Main structural piece for each flank of a wheeled stage robot; ten a year. x runs rearward from the axle; heights are from the floor.

- Base: top at 133, 5.5 mm holes at x ±24 and ±52.
- Shoulder housing: 52 mm body at height 915, 78 mm flange outside. Four M5 screws on a 65 mm circle, the first 7.5° below the rearward line; a stop screw at 52.5° below.
- Gearmotors, 56 mm across, at 439 (drives the wheel, centred at 110) and 593 (drives the shoulder). Each slides 13 mm toward the axis it drives and 1.5 away. Its carrier takes M5 screws at x ±37, and an M4 cam screw 47 mm toward that axis.
- Cross members, M4: x ±30 at 956; x −58 and −45 at 504 and 804.
- Back sheet at x = 65: M4 at 495, 670, 845.
- Covers: M4 at x ±57, heights 260 and 380.
- Flank screws, M4, which hold no other part: x ±30 at 486 and 542.
- Arm's cables: a 16 mm loom, in a clip 18 mm across, crosses the plate's line at x = 60, height 863.
- Ceiling: 982.

A stretched arm tilts the housing with 18 N m.

One flat plate can hold both motors and the shoulder, so the ends of the shoulder's belt keep their distance. I cut it by laser from 8 mm aluminium 6061-T6, then drill and tap it in a jig and paint it.

The thickness comes from the edges: M5 threads in the foot, 14 mm deep, leave 1.5 mm of metal each side. The rear edge takes the back sheet's M4 screws the same way.

The plate is 130 mm wide up to 853 mm and 84 mm above that, and ends at 966 mm. The motors pass through slots 56.4 mm wide, long enough for the belts to be slackened and tightened. All holes in the face go right through, so the same piece serves left and right.

Two windows save (66 × 160 + 96 × 96) × 8 mm³ of metal, 0.43 kg. Beside the upper one, two 17 mm strips remain. If they took the whole 18 N m without help from the cross members, they would see 18,000/(34 × 8²/6) = 50 MPa, which the alloy bears easily.

CAD program (build123d, mm):

```python
"""Side plate. x is the robot's x, y the height above the floor."""

import math
from collections import namedtuple
from build123d import *

THREAD = {3: 0.5, 4: 0.7, 5: 0.8, 6: 1.0, 8: 1.25}  # ISO coarse pitches
CLEAR = {3: 3.4, 4: 4.5, 5: 5.5, 6: 6.6, 8: 9.0}  # ISO 273 medium
PITCH = 5
SIDES = {-1: "left", 1: "right"}
ARM_RANGES = ((-45, 150), (0, 100), (-90, 90), (0, 115), (-90, 90))  # from the hanging arm
WHEEL_D = 220
AXLE_Z = WHEEL_D / 2
RAIL = 30
FOOT_SCREWS = (-52, -24, 24, 52)
BASE_Z, BASE_T = AXLE_Z + RAIL / 2, 8
BASE_TOP = BASE_Z + BASE_T
SIDE_W = 130
SIDE_T = 8
SIDE_STEP, SIDE_NECK, SIDE_TOP = 853, 84, 966
SIDE_WINDOWS = ((305, 66, 160), (695, 96, 96))  # middle, width, height
FLANK_SCREW_X, FLANK_SCREWS = 30, (486, 542)
SHOULDER_Z = 915
HIP_SCREW_X, HIP_SCREWS = 57, (260, 380)
BACK_SCREWS = (495, 670, 845)
RIB_T = 8
RIB_Z = (500, 800)
RIB_SCREWS = (-58, -45)
SHELF_Z, SHELF_T, SHELF_SCREWS = 952, 8, (-30, 30)  # shoulder deck
HOUSING_D = 52
HOUSING_BOLTS = 65
PITCH_MIDDLE = sum(ARM_RANGES[0]) / 2
Motor = namedtuple("Motor", "box_d box_l can_d can_l cap_l boss_d bolts screw shaft_d shaft_l key_l")
BODY_MOTOR = Motor(56, 55, 52, 65, 30, 28, 45, 5, 12, 28, 20)  # wheels and pitch
BOSS_PLAY = 0.4
SLIDE = 1.5
LONG_SLIDE = 13
Carrier = namedtuple("Carrier", "width behind ahead thick corner screw clamps slide sunk")  # y points to the joint
BODY_CARRIER = Carrier(92, 39, 39, 11, 28, 5, (37, 0), LONG_SLIDE, 7)
CAM_D = 16
Pulley = namedtuple("Pulley", "teeth belt bore hub length flanges seat", defaults=(2, 0))
WHEEL_PULLEY, WHEEL_PINION = Pulley(64, 16, 40, 0, 19), Pulley(32, 16, 12, 32, 22)
PITCH_PULLEY, PITCH_PINION = Pulley(48, 20, 20, 64, 33), Pulley(24, 20, 12, 0, 23)
Belt = namedtuple("Belt", "pulley pinion teeth")
WHEEL_BELT, PITCH_BELT = Belt(WHEEL_PULLEY, WHEEL_PINION, 180), Belt(PITCH_PULLEY, PITCH_PINION, 165)


def pitch_radius(pulley):
    return pulley.teeth * PITCH / (2 * math.pi)


def centres(belt):
    """The distance between the two pulleys at which the belt is taut."""
    free = PITCH * (belt.teeth - (belt.pulley.teeth + belt.pinion.teeth) / 2)
    return (free + math.sqrt(free**2 - 8 * (pitch_radius(belt.pulley) - pitch_radius(belt.pinion)) ** 2)) / 4


WHEEL_MOTOR_Z = AXLE_Z + centres(WHEEL_BELT)
PITCH_MOTOR_Z = SHOULDER_Z - centres(PITCH_BELT)


def at(origin=(0, 0, 0), z=(0, 0, 1), x=None):
    """A frame by its origin and directions."""
    return Location(Plane(origin, x_dir=x, z_dir=z))


def ring_of(circle, count=4, start=45):
    return [Pos(circle / 2 * math.cos(a), circle / 2 * math.sin(a)) for a in (math.radians(start + k * 360 / count) for k in range(count))]


DOWN = (Align.CENTER, Align.CENTER, Align.MAX)


def bore(d, depth):
    """A flat-ended hole down from each current location."""
    Cylinder(d / 2, depth, align=DOWN, mode=Mode.SUBTRACT)


def tapped(size, depth):
    """A blind thread, drilled three pitches deeper."""
    bore(size, depth)
    bore(size - THREAD[size], depth + 3 * THREAD[size])


def motor_way(d, carrier, place=Location()):
    """The slot in which a gearmotor slides along y."""
    with BuildSketch() as slot:
        with Locations(place * Pos(0, (carrier.slide - SLIDE) / 2)):
            SlotCenterToCenter(carrier.slide + SLIDE, d, rotation=90)
    return slot.sketch


def clamps_of(carrier):
    return [Pos(s * carrier.clamps[0], carrier.clamps[1]) for s in SIDES]


def cam_of(carrier):
    return Pos(0, carrier.ahead + CAM_D / 2)


MOTOR_SPOTS = [Pos(0, WHEEL_MOTOR_Z) * Rot(0, 0, 180), Pos(0, PITCH_MOTOR_Z)]
HOUSING_STOP = Pos(HOUSING_BOLTS / 2, 0)

half, neck = SIDE_W / 2, SIDE_NECK / 2
with BuildPart() as plate:
    with BuildSketch() as outline:
        Polygon((-half, BASE_TOP), (half, BASE_TOP), (half, SIDE_STEP), (neck, SIDE_STEP), (neck, SIDE_TOP), (-neck, SIDE_TOP), (-neck, SIDE_STEP), (-half, SIDE_STEP), align=None)
        fillet(outline.vertices().filter_by(lambda v: v.Y > BASE_TOP + 1), 4)
        for middle, width, height in SIDE_WINDOWS:
            with Locations((0, middle)):
                RectangleRounded(width, height, 6, mode=Mode.SUBTRACT)
        with Locations((0, SHOULDER_Z)):
            Circle(HOUSING_D / 2 + 0.1, mode=Mode.SUBTRACT)
        for spot in MOTOR_SPOTS:
            add(motor_way(BODY_MOTOR.box_d + BOSS_PLAY, BODY_CARRIER, spot), mode=Mode.SUBTRACT)
    extrude(amount=SIDE_T)
    with Locations((0, 0, SIDE_T)):
        with Locations(*[Pos(0, SHOULDER_Z) * Rot(0, 0, -PITCH_MIDDLE) * p for p in (*ring_of(HOUSING_BOLTS), HOUSING_STOP)], *[spot * p for spot in MOTOR_SPOTS for p in clamps_of(BODY_CARRIER)]):
            bore(5, SIDE_T)
        with Locations(*[(s * x, z) for s in SIDES for x, row in ((HIP_SCREW_X, HIP_SCREWS), (FLANK_SCREW_X, FLANK_SCREWS)) for z in row], *[spot * cam_of(BODY_CARRIER) for spot in MOTOR_SPOTS]):
            bore(4, SIDE_T)
        with Locations(*[(x, SHELF_Z + SHELF_T / 2) for x in SHELF_SCREWS], *[(x, z + RIB_T / 2) for x in RIB_SCREWS for z in RIB_Z]):
            bore(CLEAR[4], SIDE_T)
    with Locations(*[at((x, BASE_TOP, SIDE_T / 2), (0, -1, 0)) for x in FOOT_SCREWS]):
        tapped(5, 14)
    with Locations(*[at((half, z, SIDE_T / 2), (1, 0, 0)) for z in BACK_SCREWS]):
        tapped(4, 11)

result = plate.part
```
